Four of these stand in the sheet-steel bowl round a gas burner. Each carries the hinge of a folding pot support. Radii are from the burner's axis, heights from the bowl's floor.

- Hinge axis: 52 mm radius, 50.7 mm high, at right angles to the radius, for a 3 mm rivet.
- Bowl: 0.8 mm stainless. Inner wall at 48.7 mm radius; flat rim from 52 to 55.5 mm radius, 38 mm high. Air holes pierce the floor inside 26 mm radius. Under one of the posts the floor also has a curved slot 3.1 mm wide, for the stop of a stove foot. The slot's middle line has a radius of 7.8 mm about a point at 35 mm radius, 9.06 mm to one side of the post's middle.
- The support straddles the post with 10.4 mm between its flanges. A washer 0.5 mm thick goes on each side and needs 0.7 mm of room.
- Folded out, the support's web must stop against the post at 57 mm radius, 45 mm high, pressing with about 170 N. It swings 184° inward, passing 7.4 mm from the hinge axis.
- Load: 25 N down at 89 mm radius.
- Flames burn 25 mm from the axis.
- 12,000 a year.

The load hangs outside the bowl's rim, so I let the rim take the weight and use the floor only to hold the post down. Flanges step out over the rim at 38 mm height. Tipping about 55 mm radius, the load lifts the foot with 25 × (89 − 55) / (55 − 31.5) ≈ 36 N, which suits a spot weld.

The post is a U channel of 1 mm stainless 304, 9 mm wide, which leaves the 0.7 mm on each side for the washers. Its web faces the burner at 37 mm radius. The web's lower end narrows to 5 mm and turns into a foot that runs in along the floor to 26 mm radius, where the air holes begin. From 35 mm radius inward the foot is 9 mm wide.

The slot in the floor sets that width. At one of the four posts it reaches 7.8 + 1.55 − 9.06 ≈ 0.3 mm past the foot's middle, so a weld on the middle at 31.5 mm radius would lie half over a hole, and a foot 5 mm wide all along would leave only 2.2 mm beside the slot. That post's weld is therefore set 2.2 mm off the middle, away from the slot. The weld's centre lies 2.1 mm from the slot and 2.3 mm from the foot's edge, which leaves room for a 3 mm spot.

The flanges' outer edges stand at 57 mm radius and are the support's stop. Above the hinge they are rounded to 5 mm, so the support's web swings past. The hinge hole is 3.1 mm.

At 12,000 a year a progressive die pays, with inside bends of one thickness.

The part in OpenSCAD (millimetres):

```openscad
/*
Post, lying on its web: x is the height above the bowl's floor, z the distance out from 37 mm radius.

The heights among the constants start 39.3 mm below the bowl's floor.
*/

$fn = 96;
eps = 0.01;

SHELL_T = 0.8;
FRAME_TOP = 76.5;
BOWL_D = 99;
BOWL_FLOOR = 38.5;
BOWL_TOP = FRAME_TOP + SHELL_T;
FLOOR_TOP = BOWL_FLOOR + SHELL_T;
RIVET_D = 3;
SUPPORT_T = 1;
POST_W = 9;
HINGE_R = 52;
HINGE_Z = 90;
KNUCKLE = 5;
POST_R = 37;
POST_TAB = 11;
FOOT_R = 35;  // from here inward the foot is as wide as the web

POST_BEND = 2 * SUPPORT_T;
// The side's corners [x, z, radius], with the web on z = 0
POST_SIDE = [for (c = [
    [POST_R, FLOOR_TOP + 5, 0],
    [POST_R + 6, FLOOR_TOP + 5, 2],
    [BOWL_D / 2 - 1.1, BOWL_TOP - 14, 5],
    [BOWL_D / 2 - 1.1, BOWL_TOP, 1],
    [HINGE_R + KNUCKLE, BOWL_TOP, 0.5],
    [HINGE_R + KNUCKLE, HINGE_Z + KNUCKLE, KNUCKLE],
    [HINGE_R - 3, HINGE_Z + KNUCKLE, 4],
    [POST_R + 4, HINGE_Z, 2],
    [POST_R, HINGE_Z, 0]
]) [c[1] - FLOOR_TOP, c[0] - POST_R, c[2]]];
POST_EYE = [HINGE_Z - FLOOR_TOP, HINGE_R - POST_R];

hollow_length = HINGE_Z + 2 * KNUCKLE - FLOOR_TOP;

function unit(v) = v / norm(v);

// Points of the arc with radius r that rounds corner p between its neighbours a and b
function corner_arc(a, p, b, r) =
    let (
        u = unit(a - p),
        v = unit(b - p),
        half = acos(u * v) / 2,
        centre = p + unit(u + v) * r / sin(half),
        first = p + u * r / tan(half) - centre,
        from = atan2(first[1], first[0]),
        sweep = (180 - 2 * half) * sign(cross(-u, v)),
        steps = ceil($fn * abs(sweep) / 360)
    )
    [for (i = [0 : steps]) centre + r * [cos(from + sweep * i / steps), sin(from + sweep * i / steps)]];

// Polygon from corners [x, y, radius]
module rounded_polygon(corners) {
    n = len(corners);
    xy = [for (c = corners) [c[0], c[1]]];
    polygon([
        for (i = [0 : n - 1])
            let (r = corners[i][2])
            each r > 0 ? corner_arc(xy[(i + n - 1) % n], xy[i], xy[(i + 1) % n], r) : [xy[i]]
    ]);
}

// Extrudes an x-z profile to both sides of y = 0
module across(width) {
    rotate([90, 0, 0]) linear_extrude(width, center = true) children();
}

// Extrudes a y-z profile from x = 0 upward
module along(length) {
    rotate([90, 0, 90]) linear_extrude(length) children();
}

// Rectangle standing on y = 0, its lower corners rounded
module trough(width, radius, height = 40) {
    hull() {
        for (side = [-1, 1])
            translate([side * (width / 2 - radius), radius]) circle(radius);
        translate([-width / 2, height - 1]) square([width, 1]);
    }
}

// U channel: the side profile at full width, rounded along the web and hollowed
module channel() {
    intersection() {
        across(POST_W + 2) rounded_polygon(POST_SIDE);
        along(hollow_length) difference() {
            trough(POST_W, POST_BEND);
            translate([0, SUPPORT_T]) trough(POST_W - 2 * SUPPORT_T, POST_BEND - SUPPORT_T);
        }
    }
}

// Tab: a strip that carries on from the web and bends down
module tab() {
    start = POST_SIDE[0][0] + eps;
    across(POST_W - 2 * POST_BEND) rounded_polygon([
        [start, SUPPORT_T, 0],
        [0, SUPPORT_T, 2 * SUPPORT_T],
        [0, -POST_TAB, 0],
        [SUPPORT_T, -POST_TAB, 0],
        [SUPPORT_T, 0, SUPPORT_T],
        [start, 0, 0]
    ]);
    foot();
}

// The foot's wide part: one post's weld stands off the middle here, clear of the slot in the floor
module foot() {
    along(SUPPORT_T)
        offset(r = 1) offset(delta = -1)
            translate([-POST_W / 2, -POST_TAB]) square([POST_W, FOOT_R - POST_R + POST_TAB]);
}

module eye() {
    across(2 * POST_W) translate(POST_EYE) circle(RIVET_D / 2 + 0.05);
}

difference() {
    union() {
        channel();
        tab();
    }
    eye();
}
```
